Please close the outer end of a reducer on a robot's wrist. Datum is the reducer's flange face. The reducer's case stands 34 mm proud of it at 160 mm diameter, and nine M8 screw heads on a 98 mm circle reach 42 mm.

The flange offers four M5 threads, 12 mm deep, on a 180 mm circle at 45°. Outside them a ring of M6 heads, 10 mm wide, sits on a 213 mm circle and must stay accessible.

The closed space is part of the wrist's oil room. It is also where oil is filled in, through an M18 × 1.5 taper plug 10 mm long. The wrist may brush against workpieces. The cover turns with the reducer's case, and 300 are needed a year.

Two circles bound the foot. The case is 80 mm in radius and the outer screw heads begin at 101.5 mm, so the foot runs from 83 to 100 mm. That gives a sealing face 17 mm wide, with the four screws at 90 mm inside it.

The hollow is 45 mm deep over the screw heads, 3 mm clear. The outside rises to 62 mm in a rounded dome with nothing proud of it for a workpiece to catch on. At the centre this leaves 16 mm of metal, enough for the filler's thread without a separate boss.

The screws do not run the full height: their heads sit in 10 mm pockets, 22 mm above the flange, so M5 × 30 reaches 8 mm into the threads.

A356 keeps the wrist light. The shape draws straight out of a sand mould, and only the foot is faced before drilling.

The part in CadQuery (millimetres):

```python
"""Wrist dome."""

import cadquery as cq

DOME, DOME_ROOM = [(100, 0), (99, 44, 34), (30, 62, 60), (0, 62)], [(83, 0), (82, 41, 5), (56, 45), (0, 46)]  # radius, height
DOME_SCREW_GRIP = 22
SCREW_CLEAR = 5.5
SPOT_D = 10
PORT_D = 18  # M18 x 1.5, DIN 3852


def spun(profile):
    """Revolves corners (radius, height, corner radius) about Z."""
    corners = [(p[0], p[1]) for p in profile]
    sketch = cq.Sketch().polygon(corners + corners[:1])
    for p in profile:
        if len(p) == 3:
            corner = cq.selectors.NearestToPointSelector((p[0], p[1], 0))
            sketch = sketch.reset().vertices(corner).fillet(p[2])
    return cq.Workplane("XZ").placeSketch(sketch.reset()).revolve(360, (0, 0, 0), (0, 1, 0))


outer = spun([(0, 0), *DOME])
room = spun([(0, -10), (DOME_ROOM[0][0], -10), *DOME_ROOM[1:]])

screws = cq.Workplane("XY").polarArray(90, 45, 360, 4).circle(SCREW_CLEAR / 2).extrude(DOME_SCREW_GRIP)
spots = (
    cq.Workplane("XY", origin=(0, 0, DOME_SCREW_GRIP))
    .polarArray(90, 45, 360, 4)
    .circle(SPOT_D / 2)
    .extrude(DOME[1][1] + 2 - DOME_SCREW_GRIP)
)
port = (
    cq.Workplane("XY", origin=(0, 0, DOME_ROOM[2][1]))
    .circle(PORT_D / 2)
    .extrude(DOME[-1][1] - DOME_ROOM[2][1])
)

result = outer.cut(room).cut(screws).cut(spots).cut(port)
```
